- Hinge pin at the knee of a toy robot; one on each side.
- Datum: the toy's centre plane, distances outward. An ABS ear lies from 14.6 to 16.4 mm, the hub of an acetal link from 17.8 to 24.9 mm, and an ABS cheek from 25.1 to 29.9 mm.
- Ear and cheek stand still; the link turns 96° on the pin, slowly. Its hub is 5 mm across. All holes will be moulded to suit the pin.
- A round pocket of 3.3 mm leads in from outside, down to 29.4 mm.
- The pin goes in from outside at final assembly and must stay in without other parts.
- Load across the hub: 25 N, from gear teeth and a child's press.
- Indoors; the outer end can be seen.
- 400,000 a year.

Taken as a beam between ear and cheek, 8.7 mm apart, the pin bends with at most 25 × 8.7/4 = 54 N mm. At 2 mm diameter that is 69 MPa, easy for low-carbon steel, and the link's hub keeps a wall of about 1.5 mm. A plastic pin of that size would be near its limit.

At 400,000 a year I head it from wire, which wastes no material and forms the head in the same stroke. The finish is black, because the head shows.

The shank is 15 mm long. From the pocket's floor it reaches 0.2 mm past the ear, so the link is carried on both sides and the pin doesn't hang from the cheek alone. The cheek's 4.3 mm under the pocket gives most of the press fit. The head is 3 mm across and 0.7 mm high, and stops the pin at its depth. It fits the pocket's width, but the pocket is only 0.5 mm deep, so the head's bevelled edge stands 0.2 mm out of the cheek. The tip is tapered over 0.3 mm to find the three holes in turn.

The part in build123d (millimetres):

```python
"""Knee pin."""

from build123d import *

PIN_D = 2
PIN_HEAD_D, PIN_HEAD_H = 3, 0.7
LEAD_IN = 0.3
KNEE_PIN_LENGTH = 15


def pin_profile(length, head=True, d=PIN_D):
    """(r, z) from the tip up; the head bears at z = 0."""
    r, big = d / 2, PIN_HEAD_D / 2
    top = [(r, 0), (big, 0), (big, PIN_HEAD_H - 0.2), (big - 0.2, PIN_HEAD_H), (0, PIN_HEAD_H)] if head else [(r, -LEAD_IN), (r - 0.2, 0), (0, 0)]
    return [(0, -length), (r - 0.2, -length), (r, LEAD_IN - length), *top]


length = KNEE_PIN_LENGTH
head = True
d = PIN_D

with BuildPart() as part:
    with BuildSketch(Plane.XZ):
        Polygon(*pin_profile(length, head, d)[::-1], align=None)
    revolve(axis=Axis.Z)

result = part.part
```
